- Connects a plastic wheel to the output shaft of a small gearmotor.
- Datum: z outward from the gearbox's face, on the shaft's axis, in mm.
- Shaft: 5.97 diameter, ending at z = 21. A flat from z = 9 to the end leaves 5.5 across.
- Around the shaft stands a fixed boss, 12 in diameter, up to z = 6. Nothing that turns may rub on it.
- Wheel: a web 2.5 thick with its inner face at z = 24.5, a centre hole of 9.2, and two holes for M3 screws opposite each other at radius 8.5. Inside the wheel there is room for a diameter of 25.
- Loads: 0.4 N m peak torque in both directions; 14 N across the shaft at z = 20.
- The wheel must come off with hand tools.
- 1,000 a year.

Bore, wheel seat and pilot must run true to each other, so I turn them in one chucking from 6061-T6 and then drill and tap the three M3 holes in a jig.

The hub starts at z = 7.5, 1.5 mm clear of the fixed boss. Its 6 mm bore has 0.03 mm of play and covers 13.5 mm of shaft. A set screw at z = 13.5 bears on the flat. The barrel is 13 mm across, which leaves 3.5 mm of wall for that thread.

The flange, 23 x 4 mm, ends at z = 24.5 against the wheel. Its two screws share the torque: 0.4 / (2 x 0.0085) = 24 N each. A 9 mm pilot, 3 mm long, passes through the web and centres the wheel, so the screws need not.

Chamfers of 0.3 mm lead the shaft and the wheel on.

The part in CadQuery (millimetres):

```python
"""Hub. Here z = 0 is its inner end, 7.5 mm out from the gearbox's face."""

import cadquery as cq

LEAD_IN = 0.3
HUB_D = 13
HUB_L = 13
FLANGE_D = 23
FLANGE_T = 4
PILOT_D = 9
PILOT_L = 3
HUB_BORE = 6
SET_SCREW_Z = 6
WHEEL_SCREW_R = 8.5
WHEEL_SCREWS = [(0, WHEEL_SCREW_R), (0, -WHEEL_SCREW_R)]

hub = (
    cq.Workplane("XY")
    .circle(HUB_D / 2)
    .extrude(HUB_L)
    .faces(">Z")
    .workplane()
    .circle(FLANGE_D / 2)
    .extrude(FLANGE_T)
    .faces(">Z")
    .workplane()
    .circle(PILOT_D / 2)
    .extrude(PILOT_L)
)
hub = hub.faces("<Z or >Z").edges().chamfer(LEAD_IN)
hub = hub.faces("<Z").workplane().cskHole(HUB_BORE, HUB_BORE + 2 * LEAD_IN, 90)

wheel_screws = (
    cq.Workplane("XY", origin=(0, 0, HUB_L))
    .pushPoints(WHEEL_SCREWS)
    .circle(1.5)  # M3
    .extrude(FLANGE_T)
)
set_screw = (
    cq.Workplane("YZ")
    .center(0, SET_SCREW_Z)
    .circle(1.5)  # M3, over the shaft's flat
    .extrude(HUB_D)
)

result = hub.cut(wheel_screws).cut(set_screw)
```
